We need the piece between a drone's motor and its pod. One design must serve left and right pods, and must lean the motor 8 degrees outward from the pod's axis on each.

Datum: the motor's base plane and axis, z forward. The base is 27.5 mm across and has M3 threads, 3.8 deep, at radius 8 (45 and 225 degrees) and 9.5 (135 and 315 degrees). Its middle 9 mm must stay open. The rotor turns from z 5.5 forward, also 27.5 across. Three 1.8 mm wires leave near radius 11 at 0 degrees.

The pod is a thin shell, 33 mm across, with a flat front square to its own axis, crossing the motor's axis at z −5.5. Two 2.2 mm screws cross the pod parallel to its front, in the direction of the lean. They pass at z −11.5, 10.3 mm either side of the axis, at 90 and 270 degrees.

The rotor pulls with 11 N and twists with up to 0.18 N m. Outdoors, with vibration. 12,000 a year.

The lean is moulded into the back face. It is cut at 8 degrees to the motor's base, so turning the mount half a turn changes a left-hand one into a right-hand one. For the same reason there are two wire openings, opposite each other.

At 12,000 a year, glass-filled nylon is injection moulded, parted on that slanted back. The floor is 2.5 mm thick, with four 3.4 mm holes, so M3 × 6 screws from behind reach 3.5 mm into the 3.8 mm threads. A 9 mm hole keeps the motor's middle open.

A rim 6 mm high shields the base. Its bore, 29 mm at the floor and slightly wider in front, leaves about 0.85 mm round the turning can.

Two lugs, 3 × 6.4 mm, reach back into the pod, and the crossing screws pass through them. Each takes half the pull: 5.5 N on about 10 mm² beside the hole is 0.5 MPa. The twist asks more: 0.18 N m over 20.6 mm is 8.7 N across each lug, and 9 mm from the floor that bends its 3 mm thickness to about 8 MPa. Damp glass-filled nylon bears roughly 100 MPa. The holes are drilled in a jig, along the pod's cross direction, because they run across the mould's draw.

The part in build123d (millimetres):

```python
"""Motor mount."""

import math
from build123d import *

DRAFT = 1
SEAM_DRAFT = 0.6
SIDES = (-1, 1)
SMALL_CLEAR = 2.4
TOE = 8
MOUNT_D, MOUNT_BORE, MOUNT_RIM, MOUNT_FLOOR, MOUNT_JOINT = 33.2, 29, 6, 2.5, 5.5
MOUNT_LUG = (3, 6.4, 15.5)
MOUNT_LUG_R = 10.3
MOUNT_LUG_HOLE = 11.5
MOTOR_HOLES = [(r * math.cos(math.radians(a)), r * math.sin(math.radians(a))) for r, a in ((8, 45), (9.5, 135), (8, 225), (9.5, 315))]   # M3 at 16 and 19
MOTOR_LEADS, MOTOR_LEAD_WAY = 11.3, (3.6, 6.4)


def slab(x0, x1, y0, y1, z0, z1):
    return Solid.make_box(abs(x1 - x0), abs(y1 - y0), abs(z1 - z0), Plane((min(x0, x1), min(y0, y1), min(z0, z1))))


def peg(d, z0, z1, draft=DRAFT):
    """A round peg, d across at z0, that narrows toward z1."""
    plane, high = Plane((0, 0, z0), (1, 0, 0), (0, 0, z1 - z0)), abs(z1 - z0)
    return Solid.make_cone(d / 2, d / 2 - high * math.tan(math.radians(draft)), high, plane) if draft else Solid.make_cylinder(d / 2, high, plane)


def plate(width, length, r=0.0, at=(0, 0)):
    with BuildSketch() as outline:
        with Locations(at):
            RectangleRounded(width, length, r) if r else Rectangle(width, length)
    return outline.face()


def drawn(outline, z0, z1, draft=DRAFT):
    """An outline at z0, drawn to z1 and narrowing on the way."""
    start = Pos(0, 0, z0) * outline
    if not draft:
        return Solid.extrude(start, (0, 0, z1 - z0))
    end = outline.outer_wire().offset_2d(-abs(z1 - z0) * math.tan(math.radians(draft)), Kind.INTERSECTION)
    return Solid.make_loft([start.outer_wire(), Pos(0, 0, z1) * end], ruled=True)


def mount_lugs():
    return [drawn(plate(*MOUNT_LUG[:2], at=(0, s * MOUNT_LUG_R)), -MOUNT_FLOOR + 0.1, -MOUNT_LUG[2], SEAM_DRAFT) for s in SIDES]


def mount_blank():
    with BuildPart() as mount:
        add(peg(MOUNT_D, -MOUNT_JOINT - 3, MOUNT_RIM))
        fillet(mount.edges().sort_by(Axis.Z)[-1], 0.8)
        add(Pos(0, 0, -MOUNT_JOINT) * Rot(0, -TOE, 0) * slab(-30, 30, -30, 30, -30, 0), mode=Mode.SUBTRACT)
        add(peg(MOUNT_BORE, 0, MOUNT_RIM + 1, -DRAFT), mode=Mode.SUBTRACT)
        add(peg(MOUNT_BORE + 0.6, -MOUNT_FLOOR, -MOUNT_JOINT - 4, -DRAFT), mode=Mode.SUBTRACT)
        add(mount_lugs())
        with BuildSketch():
            Circle(4.5)
            with Locations(*MOTOR_HOLES):
                Circle(1.7)
            with Locations((MOTOR_LEADS, 0), (-MOTOR_LEADS, 0)):
                RectangleRounded(*MOTOR_LEAD_WAY, 1.2)
        extrude(amount=-MOUNT_FLOOR, mode=Mode.SUBTRACT)
    return mount.part


def mount_hole_place(side):
    return Pos(0, side * MOUNT_LUG_R, -MOUNT_LUG_HOLE) * Rot(0, 90 - TOE, 0)


with BuildPart() as mount:
    add(mount_blank())
    with Locations(*[mount_hole_place(s) for s in SIDES]):
        Cylinder(SMALL_CLEAR / 2, 6, mode=Mode.SUBTRACT)

result = mount.part
```
